At the end of each gear train in an amphibious robot's arm, this gear turns a propeller and holds it in the arm; the stem, a 6 mm steel journal, comes up through the gear and is joined to it by a 1.5 mm spring pin, 8 mm long. Counted from the housing's floor, the pin crosses at 4.6 mm and the flange of the stem's upper bush, 11 mm across, hangs at 6.3 mm; the driving idler, with 45 teeth of module 0.5 and 20° from 0.6 to 3.6 mm, lies 22.55 mm away and turns at the same speed, up to 1,900 rpm. A caught blade gives 137 N mm, the propeller lifts with about 0.75 N, silt and water get in, and forty are needed a year.

Equal speed means 45 teeth again, 23.5 mm over the tips, with a 3 mm face level with the idler's. Acetal, turned and hobbed, carries the 12 N of a caught blade and slides well on the bush's flange.

The hub is 5.9 mm tall and leaves 0.2 mm to floor and flange. Its top is what presses on the flange when the propeller lifts. The 6.03 mm bore slips over the journal, and the pin carries the torque.

At 9 mm across, the hub is longer than the pin, so the pin's ends stay 0.5 mm inside it. Each end bears on 1 mm of acetal: 137 / 7 = 20 N on 1.5 mm² is 13 MPa. The cross hole lies 4.4 mm above the gear's lower face, just over the rim, so the drill misses the teeth and the pin can be driven from the side.

Six 4.6 mm holes lighten the web and stop just short of the hub.

The model, in CadQuery:

```python
"""Output gear. Heights count from its lower face, 0.2 mm above the housing's floor; only BEAM_BOTTOM, BEAM_TOP and GEAR_Z count from the arm's hinge."""

import math
import cadquery as cq

BEAM_BOTTOM = -3.5
BEAM_TOP = 6.5
BEAM_WALL = 1.3
LEAD_IN = 0.3
UPPER_BUSH_L = 2.4
MODULE = 0.5
PRESSURE_ANGLE = 20
BACKLASH = 0.1
GEAR_TEETH = 45
END_PLAY = 0.2
GEAR_Z = BEAM_BOTTOM + BEAM_WALL + END_PLAY
RIM_Z = 0.4
FACE_W = 3
OUTPUT_H = BEAM_TOP - UPPER_BUSH_L - END_PLAY - GEAR_Z
OUTPUT_HUB_D = 9
LIGHTENING_D, LIGHTENING_R, LIGHTENING_N = 4.6, 6.9, 6
CROSS_PIN_D = 1.5
CROSS_PIN_Z = 4.4
STEM_SEAT = 6.03


def polar(r, degrees):
    return r * math.cos(math.radians(degrees)), r * math.sin(math.radians(degrees))


def tip_diameter(count):
    return MODULE * (count + 2)


def teeth(workplane, count, backlash=0):
    """An involute gear's outline, with a tooth on +x."""
    alpha, pitch = math.radians(PRESSURE_ANGLE), MODULE * count / 2
    base, tip = pitch * math.cos(alpha), tip_diameter(count) / 2
    root = tip - 2.25 * MODULE
    middle = (root + tip) / 2

    def half(r):
        a = math.acos(base / r)
        thick = MODULE * math.pi / 2 - backlash
        return math.degrees(thick / (2 * pitch) + math.tan(alpha) - alpha - math.tan(a) + a)

    outline = workplane.moveTo(*polar(root, -half(root)))
    for k in range(count):
        at = 360 * k / count
        outline = (
            outline
            .threePointArc(polar(middle, at - half(middle)), polar(tip, at - half(tip)))
            .threePointArc(polar(tip, at), polar(tip, at + half(tip)))
            .threePointArc(polar(middle, at + half(middle)), polar(root, at + half(root)))
            .threePointArc(polar(root, at + 180 / count), polar(root, at + 360 / count - half(root)))
        )
    return outline.close()


web = (
    teeth(cq.Workplane("XY", origin=(0, 0, RIM_Z)), GEAR_TEETH, backlash=BACKLASH)
    .polarArray(LIGHTENING_R, 30, 360, LIGHTENING_N)
    .circle(LIGHTENING_D / 2)
    .extrude(FACE_W)
)
hub = cq.Workplane("XY").circle(OUTPUT_HUB_D / 2).extrude(OUTPUT_H)
cross_pin = (
    cq.Workplane("YZ", origin=(0, 0, CROSS_PIN_Z))
    .circle(CROSS_PIN_D / 2)
    .extrude((OUTPUT_HUB_D + 1) / 2, both=True)
)

gear = (
    web.union(hub)
    .faces(">Z").workplane(origin=(0, 0, 0))
    .hole(STEM_SEAT)
    .faces("<Z or >Z").edges(cq.selectors.RadiusNthSelector(0))
    .chamfer(LEAD_IN)
    .cut(cross_pin)
)

result = gear
```
